- Spacer between two seals of an air valve. Five identical ones stack end to end at a 16 mm pitch; 40,000 a year.
- Datum: the middle plane of one seal; the next is at 16 mm.
- Inside runs a 20 mm spool. Outside is a 29 mm bore with an air gallery, 10 mm wide, centred at 8 mm.
- Each seal plane has a rubber spool seal: 19.8 bore, 24.3 outside, 1 thick, with wings 2.6 across between diameters 21.9 and 23.7. It needs about 7% radial squeeze and must stay seated when the spool's neck is under it.
- Each plane also has a 26 x 1.5 O-ring against the bore.
- The joint between neighbours is open to design. Air must pass at any angle of turn.
- Axial thrust 554 N; 16 bar; -25 to 70 °C, greased.

Thrust must bypass the rubber while air crosses freely. Two full rims are therefore joined by four wedge-shaped posts and four thin struts, with eight windows between them.

- A tongue at one end enters the next cage's socket and butts there. Its 24.2 bore is the spool seal's whole floor, and its 26.6 outside is the O-ring's, so no joint crosses a sealing line.
- The floor leaves 2.1 for a 2.25 seal: 7% squeeze. The O-ring gets 20%.
- Lips leave a mouth of 1.1 and trap the 2.6 wings.
- Posts and struts total about 26 mm² at the weakest plane: 554 N gives 21 MPa. The struts also support the rims between posts; their drafted inner edges clear the spool by 0.14.
- The 20.4 bore clears the spool by 0.2.

PPS-GF40 is stiff and takes up little moisture. Mould slides meet at the posts, away from the grooves. The gate is on a post's back, where a drill leaves a shallow dimple.

The model, in CadQuery:

```python
"""Cage."""

from math import radians, tan
import cadquery as cq

PITCH = 16
DRAFT, PIN_DRAFT = 1, 0.6
CAGE_ID, LIP_OD, TONGUE_ID, TONGUE_OD, SOCKET_D, CAGE_OD = 20.4, 21.8, 24.2, 26.6, 26.7, 28.8
LIP_GAP = 0.55
RING_GAP = 0.95
TONGUE_H = 1.4
CAGE_RIM = 2.3
GROOVE_R = 0.2
CAGE_SILL = CAGE_RIM + (CAGE_OD - CAGE_ID) / 2 * tan(radians(DRAFT))  # a window's edge at the bore
POST_ID, POST_ANGLE, POST_FLARE = 20.8, 45, 24  # the posts' inner edges stand back from the spool
STRUT_W, STRUT_OD = 1.1, 26  # a strut between each two posts backs the thin rims against the seals' thrust
DIMPLE_D, DIMPLE_POINT = 1.8, 118  # a drill's point takes the gate off the back of one post, 1.2 inside the body's bore
DIMPLE_H = DIMPLE_D / 2 / tan(radians(DIMPLE_POINT / 2))


def seal_seat(tongue, *back):
    """Section of a ring beside a pair of seals, with a lip that hooks the spool seal's wing.
    One ring's tongue is the whole floor of both grooves, and ends in the next ring's socket."""
    if tongue:
        joint = [(TONGUE_ID / 2, TONGUE_H), (TONGUE_ID / 2, -TONGUE_H), (TONGUE_OD / 2, -TONGUE_H), (TONGUE_OD / 2, RING_GAP)]
    else:
        joint = [(SOCKET_D / 2, TONGUE_H), (SOCKET_D / 2, RING_GAP)]
    start = (CAGE_ID / 2, LIP_GAP)
    points = [start, (LIP_OD / 2, LIP_GAP), (LIP_OD / 2, TONGUE_H), *joint, (CAGE_OD / 2, RING_GAP), *back, start]
    grooves = cq.selectors.BoxSelector((0, -PITCH, -1), (CAGE_OD / 2 - GROOVE_R, CAGE_RIM - GROOVE_R, 1))
    return cq.Sketch().polygon(points).vertices(grooves).fillet(GROOVE_R).reset()


def cage_strut():
    """A blade that stands edge-on to the air: its flanks are drafted outward, its inner edge toward both rims."""
    r, low, high = CAGE_ID / 2, CAGE_RIM, PITCH - CAGE_RIM
    crest = r - (PITCH / 2 - CAGE_SILL) * tan(radians(PIN_DRAFT))
    envelope = (
        cq.Workplane("XZ")
        .polyline([(r, low), (CAGE_OD / 2, low), (CAGE_OD / 2, high), (r, high), (r, PITCH - CAGE_SILL), (crest, PITCH / 2), (r, CAGE_SILL)])
        .close()
        .revolve(360, (0, 0, 0), (0, 1, 0))
    )
    return (
        cq.Workplane("YZ", origin=(crest, 0, PITCH / 2))
        .rect(STRUT_W, PITCH)
        .extrude(STRUT_OD / 2 - crest, taper=PIN_DRAFT)
        .intersect(envelope)
    )


def cage_blank():
    """The cage as moulded: two rims, four posts that point at the spool and four struts, with room for air outside them."""
    span, sill = (CAGE_OD - POST_ID) / 2, [(CAGE_OD / 2, CAGE_RIM), (CAGE_ID / 2, CAGE_SILL)]
    flare, strut = span * tan(radians(POST_FLARE)), cage_strut()
    base = cq.Workplane("XY", origin=(0, 0, CAGE_RIM))
    post = (
        base.polyline([(POST_ID / 2, 0), (CAGE_OD / 2, -flare), (CAGE_OD / 2, flare)])
        .close()
        .extrude(PITCH - 2 * CAGE_RIM)
        .rotate((0, 0, 0), (0, 0, 1), POST_ANGLE)
        .intersect(cq.Workplane("XY").circle(TONGUE_OD / 2).extrude(PITCH))
    )
    far_end = cq.Plane(origin=(0, 0, PITCH), xDir=(1, 0, 0), normal=(0, 1, 0))
    blank = cq.Workplane("XZ").placeSketch(seal_seat(False, *sill)).revolve(360, (0, 0, 0), (0, 1, 0))
    blank = blank.union(cq.Workplane(far_end).placeSketch(seal_seat(True, *sill)).revolve(360, (0, 0, 0), (0, 1, 0)))
    for part in (post, strut):
        for angle in (0, 90, 180, 270):
            blank = blank.union(part.rotate((0, 0, 0), (0, 0, 1), angle))
    return blank


dimple = cq.Workplane(
    obj=cq.Solid.makeCone(DIMPLE_D / 2, 0, DIMPLE_H, pnt=cq.Vector(TONGUE_OD / 2, 0, PITCH / 2), dir=cq.Vector(-1, 0, 0))
).rotate((0, 0, 0), (0, 0, 1), POST_ANGLE)

result = cage_blank().cut(dimple)
```
